This link joins shoulder and elbow of a surgical camera arm and houses the elbow's drive. Datum: shoulder axis, x toward the elbow, z outward. At z 20 it sits on a 54 mm flange with a 20 mm pilot, four M5 and two 5 mm dowels at radius 20, passing up to 90 N m. A 5 mm cable harness comes through the pilot and runs on inside the link. At (475, 0) a 38 mm bearing housing enters from z 62, with four M3 at radius 26 and a 5 mm stop pin at (475, 25.5) that reaches in to z 59. Inside, M4 screws hold a drive plate at z 21: (289, 45), (267, 21), (282, 16), with a 5 mm jack dowel at (253, 25). An M6 spring pin sits at (308, 40, 38), encoder screws at (423, 11) and (422, 1), z 36.6. A board with 64 x 30 mm holes lies at (116, 24), turned 8°. A chain runs at z 52. Outside, a cover has posts at (66, -8) and (165, 14) and a stop button at (178, 33). Lids close z 20. 120 yearly; wiped clean.

So many seats must agree in position that I mill them all from one 6061 plate. A casting would need a pattern and most of the same machining.

The link is a bowed tray 42 mm high with 2.5 mm walls and floor, about 80 mm deep at mid-length. Round the elbow the floor is 5 mm, where the bearing housing bolts on. Nineteen bosses along the edge take 17 lid screws and two dowels, so that the lids close it into a stiff box. Four bosses beside the chain are cut back above z 45 to give it room. Posts and ribs rise from the floor to each mounting height.

At the shoulder a 56 mm cup, open to the outside, lets the M5 screws go in from there. Its floor is 8 mm thick. At 90 N m each dowel presses with 2250 N on 5 x 7 mm, or 64 MPa. Inside corners of the main pocket have a 6.5 mm radius for a stout cutter. Only the 8.5 mm gap between the jack dowel's rib and the wall needs an 8 mm one, reaching 40 mm deep.

CAD program (build123d, mm):

```python
"""Upper arm."""

import math
from build123d import *

UPPER_ARM = 475  # shoulder to elbow
SLIP = 0.05  # added to the hole that the elbow's stop pin enters
PRESS = 0.02  # taken off the seat of a bearing or a dowel
SNUG = 0.02  # added to the hole that slips over a dowel
EDGE = 0.5  # lead-in
CORNER = 6.5  # inside corners of milled pockets
PITCH = {3: 0.5, 4: 0.7, 5: 0.8, 6: 1, 8: 1.25, 10: 1.5}
CLEARANCE = {3: 3.4, 4: 4.5, 5: 5.5, 8: 9}
JOINT_SHAFT = 20
MAGNET_THICK = 6
NUT_FLANGE = 1.5
SPRING_STUD = 8
JOINT_DOWEL = (5, 14)
BOARD = 1.6
DRIVE_BOARD_HOLES = (64, 30)
ENCODER_HOLES = [(31, -5), (31, 5)]
ENCODER_RADIUS, ENCODER_DIE = 22, BOARD + 0.5  # the sensor's die: from the axis, and above the board's underside
PAD_HIGH = 4
FLANGE_BOLTS = 20
HUB_R, ELBOW_R, BOW_R, BOW_ANGLE = 49, 42, 580, 20.7
SEAM_Z = 20
ARM_Z = 62
ARM_WALL = 2.5
ARM_EDGE = 3
ARM_FLOOR = ARM_Z - ARM_WALL
CUP_D, CUP_BORE, CUP_FLOOR = 62, 56, 28
BACK_BOSSES, BELLY_BOSSES = (20, 70, 90, 155, 220, 300, 365, 430), (45, 90, 135, 195, 250, 320, 345, 392)  # along the arm
END_BOSSES = (-90, -20, 55)
BOSS_INSET = 4.5
LID_BOSS_R = 3
ARM_BOARD = ((116, 24), 8)  # place and angle
STOP_BUTTON = (178, 33)
COVER_POSTS = [(66, -8), (165, 14)]
CHAIN_CENTRES = 217.7
CHAIN_ANGLE = 166.5
CHAIN_WAY, CHAIN_BOSSES = 45, (300, 365, 392, 430)  # from this height on, these bosses are cut back to the wall
PLATE_Z1 = 21
PLATE_SLOTS = [(26, -6), (4, -30), (19, -34.5)]
PLATE_DOWEL = (-10, -26)
POST_D = 10
HOUSING_D = 38
HOUSING_BOLTS = 26
ELBOW_PAD_X = 412
ELBOW_PAD_Z = 57
SPROCKET_Z0 = 38
SPROCKET_SEAT = 39
ELBOW_ANCHOR_RADIUS = 172
ELBOW_SENSOR = 174
ELBOW_SENSOR_Z = SPROCKET_SEAT - NUT_FLANGE - MAGNET_THICK / 2 + ENCODER_DIE
ELBOW_STOP = 90
ELBOW_STOP_RADIUS = 25.5
STANDING, HANGING = (Align.CENTER, Align.CENTER, Align.MIN), (Align.CENTER, Align.CENTER, Align.MAX)
FLIP = Rot(180, 0, 0)


def polar(radius, angle, centre=(0, 0)):
    return centre[0] + radius * math.cos(math.radians(angle)), centre[1] + radius * math.sin(math.radians(angle))


def grid(wide, high):
    return [(x * wide / 2, y * high / 2) for x in (-1, 1) for y in (-1, 1)]


def circle_of(radius, count=4, start=45):
    return [polar(radius, start + 360 * k / count) for k in range(count)]


def at(points, z, turn=Location()):
    """Places at height z, facing up, or turned."""
    return [Pos(x, y, z) * turn for x, y in points]


def post(d, z0, z1, mode=Mode.ADD):
    with Locations((0, 0, z0)):
        Cylinder(d / 2, z1 - z0, align=STANDING, mode=mode)


def hole(d, depth):
    Cylinder(d / 2, depth, align=HANGING, mode=Mode.SUBTRACT)


def seat(d, depth):
    """A bore with its lead-in."""
    hole(d, depth)
    Cone(d / 2, d / 2 + EDGE, EDGE, align=HANGING, mode=Mode.SUBTRACT)


def tapped(d, depth):
    """A blind thread, and its core hole three pitches deeper."""
    hole(d, depth)
    hole(round(d - PITCH[d], 1), depth + 3 * PITCH[d])


def reamed(d, depth):
    """A blind seat for a dowel, drilled a little deeper than it is reamed."""
    hole(d, depth)
    hole(round(d - 0.2, 1), depth + 1)


def on(z, sketch):
    return Plane.XY.offset(z) * sketch


def rim(part, end):
    """The outer edges of a part's lowest (0) or highest (-1) face."""
    return part.faces().filter_by(Plane.XY).sort_by(Axis.Z)[end].outer_wire().edges()


def meeting(a, ra, b, rb, side):
    """The point ra from a and rb from b, left (1) or right (-1) of the line from a to b."""
    span = math.dist(a, b)
    return polar(ra, bearing_of(a, b) + side * math.degrees(math.acos((ra**2 + span**2 - rb**2) / (2 * ra * span))), a)


def bearing_of(a, b):
    return math.degrees(math.atan2(b[1] - a[1], b[0] - a[0]))


def toward(a, b, distance):
    return polar(distance, bearing_of(a, b), a)


def sensor_screws(angle, axis=(0, 0)):
    """Where an encoder board's screws stand, if it points that way from the axis."""
    return [polar(y, angle + 90, polar(ENCODER_RADIUS + x, angle, axis)) for x, y in ENCODER_HOLES]


SHOULDER_DOWELS = circle_of(FLANGE_BOLTS, 2)
ELBOW = (UPPER_ARM, 0)
BACK_CENTRE = polar(BOW_R - HUB_R, BOW_ANGLE - 90)
BELLY_CENTRE = meeting((0, 0), BOW_R + HUB_R, ELBOW, BOW_R + ELBOW_R, -1)
BACK_NORMAL = bearing_of(BACK_CENTRE, ELBOW) + math.degrees(math.acos((BOW_R - ELBOW_R) / math.dist(BACK_CENTRE, ELBOW)))


def on_arc(x, centre, radius):
    return x, centre[1] + math.sqrt(radius**2 - (x - centre[0]) ** 2)


def on_back(x, inset):
    """So far inside the arm's back, on its bow or its straight run."""
    start = polar(BOW_R - inset, BACK_NORMAL, BACK_CENTRE)
    return on_arc(x, BACK_CENTRE, BOW_R - inset) if x < start[0] else (x, start[1] - (x - start[0]) / math.tan(math.radians(BACK_NORMAL)))


ARM_BOSSES = [*(on_back(x, BOSS_INSET) for x in BACK_BOSSES), *(on_arc(x, BELLY_CENTRE, BOW_R + BOSS_INSET) for x in BELLY_BOSSES),
              *(polar(ELBOW_R - BOSS_INSET, angle, ELBOW) for angle in END_BOSSES)]
LID_DOWELS = [ARM_BOSSES[2], ARM_BOSSES[-len(END_BOSSES) - 2]]
LID_SCREWS = sorted(p for p in ARM_BOSSES if p not in LID_DOWELS)
UNDERCUT_BOSSES = [p for p in ARM_BOSSES if p[0] in CHAIN_BOSSES]
SMALL_SPROCKET_AXIS, ELBOW_ANCHOR = (polar(r, CHAIN_ANGLE, ELBOW) for r in (CHAIN_CENTRES, ELBOW_ANCHOR_RADIUS))
*PLATE_POSTS, JACK_DOWEL = [(SMALL_SPROCKET_AXIS[0] + x, SMALL_SPROCKET_AXIS[1] + y) for x, y in (*PLATE_SLOTS, PLATE_DOWEL)]
ARM_BOARD_PADS = [polar(x, ARM_BOARD[1], polar(y, ARM_BOARD[1] + 90, ARM_BOARD[0])) for x, y in grid(*DRIVE_BOARD_HOLES)]
ARM_RIBS = [  # ends, width and top: for the drive plate, the spring's pin and the encoder board
    ((JACK_DOWEL, PLATE_POSTS[2]), POST_D, PLATE_Z1), ((PLATE_POSTS[0], ELBOW_ANCHOR), POST_D + 2, SPROCKET_Z0),
    (sensor_screws(ELBOW_SENSOR, ELBOW), 8, ELBOW_SENSOR_Z)]
HOUSING_SCREWS = circle_of(HOUSING_BOLTS)


def arm_outline(inset=0):
    """Two hubs, a hollow belly, and a bowed back that runs out straight to the elbow."""
    hub, end, normal = HUB_R - inset, ELBOW_R - inset, BACK_NORMAL
    with BuildSketch() as outline:
        with BuildLine():
            belly = RadiusArc(toward((0, 0), BELLY_CENTRE, hub), toward(ELBOW, BELLY_CENTRE, end), BOW_R + inset)
            elbow = ThreePointArc(belly @ 1, polar(end, 0, ELBOW), polar(end, normal, ELBOW))
            straight = Line(elbow @ 1, polar(BOW_R - inset, normal, BACK_CENTRE))
            back = RadiusArc(straight @ 1, polar(hub, 90 + BOW_ANGLE), inset - BOW_R)
            ThreePointArc(back @ 1, (-hub, 0), belly @ 0)
        make_face()
    return outline.sketch


def arm_room():
    with BuildSketch() as room:
        add(arm_outline(ARM_WALL))
        with Locations(ARM_BOSSES):
            Circle(LID_BOSS_R, mode=Mode.SUBTRACT)
        fillet([v for v in room.vertices() if any(abs(math.dist((v.X, v.Y), p) - LID_BOSS_R) < 0.01
                                                  for p in ARM_BOSSES) and arm_outline(ARM_WALL).wire().distance_to(v) < 0.01], CORNER)
    return room.sketch


def rib(ends, wide):
    with BuildSketch() as outline:
        SlotCenterPoint((Vector(ends[0]) + Vector(ends[1])) / 2, ends[1], wide)
    return outline.sketch


def deep_room():
    """The room as far as the floor is thin; it is thicker round the elbow."""
    with BuildSketch() as room:
        add(arm_room())
        split(bisect_by=Plane.YZ.offset(ELBOW_PAD_X), keep=Keep.BOTTOM)
        fillet(room.vertices().group_by(Axis.X)[-1], CORNER)
    return room.sketch


def chain_way():
    """What is cut off the bosses beside the chain, which then runs 4.5 or more from the walls."""
    with BuildSketch() as way:
        with Locations(UNDERCUT_BOSSES):
            Circle(2 * CORNER)
        add(arm_outline(ARM_WALL), mode=Mode.INTERSECT)
    return way.sketch


with BuildPart() as arm:
    extrude(on(SEAM_Z, arm_outline()), ARM_Z - SEAM_Z)
    fillet(rim(arm, -1), ARM_EDGE)
    extrude(on(SEAM_Z, arm_room()), ELBOW_PAD_Z - SEAM_Z, mode=Mode.SUBTRACT)
    extrude(on(ELBOW_PAD_Z, deep_room()), ARM_FLOOR - ELBOW_PAD_Z, dir=(0, 0, 1), mode=Mode.SUBTRACT)
    extrude(on(CHAIN_WAY, chain_way()), ELBOW_PAD_Z - CHAIN_WAY, dir=(0, 0, 1), mode=Mode.SUBTRACT)
    for d, z, points in ((CUP_D, SEAM_Z, [(0, 0)]), (8, ARM_FLOOR - PAD_HIGH, ARM_BOARD_PADS), (POST_D + 2, PLATE_Z1, PLATE_POSTS[:1])):
        with Locations(at(points, 0)):
            post(d, z, ARM_FLOOR)
    for ends, wide, top in ARM_RIBS:
        extrude(on(top, rib(ends, wide)), ARM_FLOOR - top)
    post(CUP_BORE, CUP_FLOOR, ARM_Z, Mode.SUBTRACT)  # takes the shoulder screws, under the white cover
    with Locations(at([(0, 0)], SEAM_Z, FLIP)):
        seat(JOINT_SHAFT, CUP_FLOOR - SEAM_Z)
    with Locations(at([ELBOW], ARM_Z)):
        seat(HOUSING_D, ARM_Z - ELBOW_PAD_Z)
    with BuildSketch(Plane.XY.offset(ARM_Z)):
        SlotCenterPoint(polar(CUP_BORE / 2, 15), polar(CUP_BORE / 2 + 8, 15), 14)  # the harness leaves the cup
    extrude(amount=-25, mode=Mode.SUBTRACT)
    for d, points in ((CLEARANCE[5], circle_of(FLANGE_BOLTS, start=0)), (JOINT_DOWEL[0] + SNUG, SHOULDER_DOWELS)):
        with Locations(at(points, CUP_FLOOR)):
            hole(d, CUP_FLOOR - SEAM_Z)
    for d, points in ((3, [(UPPER_ARM + x, y) for x, y in HOUSING_SCREWS]), (25, [STOP_BUTTON]), (8.5, COVER_POSTS),
                      (3, ARM_BOARD_PADS), (JOINT_DOWEL[0] + SLIP, [polar(ELBOW_STOP_RADIUS, ELBOW_STOP, ELBOW)])):
        with Locations(at(points, ARM_Z)):
            hole(d, ARM_WALL + PAD_HIGH)
    for d, depth, z, points in ((3, 10, SEAM_Z, LID_SCREWS), (4, 10, PLATE_Z1, PLATE_POSTS), (6, SPRING_STUD + 2, SPROCKET_Z0, [ELBOW_ANCHOR]),
                                (3, 6, ELBOW_SENSOR_Z, ARM_RIBS[-1][0])):
        with Locations(at(points, z, FLIP)):
            tapped(d, depth)
    with Locations(at(LID_DOWELS, SEAM_Z, FLIP)):
        reamed(3 - PRESS, 6.5)
    with Locations(at([JACK_DOWEL], PLATE_Z1, FLIP)):
        reamed(JOINT_DOWEL[0] - PRESS, JOINT_DOWEL[1] - 5)

result = arm.part
```
